We need the deck that carries the battery on a 7-inch quadcopter and closes its body from above. Places are in mm from the body's centre, x right, y forward.

M3 screws hold it to posts at (±15.5, 36), (±15.5, -36) and (±10, -121), and to the camera cage at (±12.5, 74.7). The 600 g pack lies on top on pads 24 mm wide and presses with about 50 N in a hard climb. Two 20 mm straps loop round pack and plate.

The camera pivots at y 63, 19.15 mm below your underside. Its lens is 15 mm across, reaches 21.6 mm from the pivot and must tilt 40 degrees up. Propellers turn alongside, so stay within 22 mm of the centreline. It flies outdoors and should be light and cheap. 1,500 a year.

The plate is a flat beam on posts, so I rout it from 2.5 mm phenolic laminate: cheap sheet, light, and no tooling at this volume.

The longest span runs from y -36 to -121, 85 mm. With all 50 N in its middle, the moment is 50 x 85 / 4 = 1,063 N mm. The widest window there leaves about 20 mm of width, so the stress is 1,063 / (20 x 2.5² / 6) = 51 MPa. A real pack spreads its load and gives less.

Most of the plate is 31.6 mm wide, which lets the straps pass close. At the four middle posts it widens to 37.6 mm, to keep 1.7 mm of material outside the screw holes.

At 40 degrees the lens's upper edge rises 19.6 mm above the pivot, past the underside. The nose is therefore cut back to about y 70 between the two cage screws. Rows of triangular windows save mass and leave crossing diagonals between the edges.

The part in CadQuery (millimetres):

```python
"""Top plate."""

import math
import cadquery as cq

M3_CLEAR = 3.2
PLATE_T = 2.5
FRONT_POST, REAR_POST, TAIL_POST = (15.5, 36), (15.5, -36), (10, -121)
CAGE_SCREW = (12.5, 74.7)
TOP_OUTLINE = [(0, 68.5, 16), (9.3, 72.5, 3.5), (9.3, 78.3, 1), (15.7, 78.3, 1), (15.7, 67.5, 3), (13.5, 64, 3), (13.5, 52, 3), (15.5, 48.5, 3), (15.5, 42, 2), (18.8, 39.5, 2), (18.8, 31.5, 2),
               (15.8, 28.5, 2), (15.8, -29, 2), (18.8, -32, 2), (18.8, -40, 2), (15.8, -43, 2), (15.8, -94, 3), (13.8, -98, 3), (13.8, -125, 2.5), (6.2, -125, 1.5), (6.2, -115.3, 6)]
WINDOW_R = 0.8  # corner radius that the 1.5 cutter leaves
CROSS_SIDE = [(9, 7.6, WINDOW_R), (4.1, 0, WINDOW_R), (9, -7.6, WINDOW_R)]
CROSS_FAN = [(0, 2.2, WINDOW_R), (4.9, 9.8, WINDOW_R), (0, 11.1, 8), (-4.9, 9.8, WINDOW_R)]
WEDGE = [(9, 0, WINDOW_R), (9, 11.4, WINDOW_R), (2.9, 1.5, WINDOW_R)]
WEDGE_OFF = 14  # from the middle of a cross of windows
BIG_FAN = [(0, 0, WINDOW_R), (5.9, 9.2, WINDOW_R), (0, 11, 9), (-5.9, 9.2, WINDOW_R)]
TAIL_WINDOW_Y = -108
PAD_Y, PAD_PITCH = 30, 80
PAD_BIG_FAN_Y, PAD_WEDGE_Y, PAD_FAN_Y = -37.6, -43.5, -57.3


def bends(corners):
    """For each corner (point, radius): where its arc starts, its middle and where it ends."""
    out = []
    for k, (at, radius) in enumerate(corners):
        back, ahead = ((corners[(k + step) % len(corners)][0] - at).normalized() for step in (-1, 1))
        half = back.getAngle(ahead) / 2
        reach = radius / math.tan(half)
        out.append((at + back * reach, at + (back + ahead).normalized() * (radius / math.sin(half) - radius), at + ahead * reach))
    return out


def outline(corners):
    """A closed wire of straight lines and arcs from corners (x, y, radius)."""
    arcs = bends([(cq.Vector(x, y), radius) for x, y, radius in corners])
    first, middle, end = arcs[0]
    wire = cq.Workplane("XY").moveTo(first.x, first.y).threePointArc(middle, end)
    for start, middle, following_end in arcs[1:]:
        if (start - end).Length > 1e-6:
            wire = wire.lineTo(start.x, start.y)
        wire = wire.threePointArc(middle, following_end)
        end = following_end
    return wire.close()


def both_halves(half):
    """The corners of a right half and of its mirror image."""
    return half + [(-x, y, radius) for x, y, radius in reversed(half) if x]


def shifted(corners, y, flip_x=1, flip_y=1):
    return [(a * flip_x, y + b * flip_y, radius) for a, b, radius in corners]


def pair(point):
    return [point, (-point[0], point[1])]


def wedges(y, way):
    return [shifted(WEDGE, y, side, way) for side in (1, -1)]


def cross(y):
    """Four windows that leave an X of material, and a pair of wedges ahead of them."""
    return [shifted(CROSS_SIDE, y, side) for side in (1, -1)] + [shifted(CROSS_FAN, y, 1, way) for way in (1, -1)] + wedges(y + WEDGE_OFF, 1)


def pad_windows(y):
    return [*cross(y), *wedges(y - WEDGE_OFF, -1), shifted(BIG_FAN, y + PAD_BIG_FAN_Y), *wedges(y + PAD_WEDGE_Y, 1), shifted(CROSS_FAN, y + PAD_FAN_Y)]


ARM_POSTS = [*pair(FRONT_POST), *pair(REAR_POST)]
POSTS = ARM_POSTS + pair(TAIL_POST)
TOP_SCREWS = POSTS + pair(CAGE_SCREW)

plate = outline(both_halves(TOP_OUTLINE)).extrude(PLATE_T)
for window in pad_windows(PAD_Y) + pad_windows(PAD_Y - PAD_PITCH) + [shifted(CROSS_SIDE, TAIL_WINDOW_Y, side) for side in (1, -1)]:
    plate = plate.cut(outline(window).extrude(PLATE_T))
plate = plate.faces(">Z").workplane(origin=(0, 0, PLATE_T)).pushPoints(TOP_SCREWS).hole(M3_CLEAR)

result = plate
```
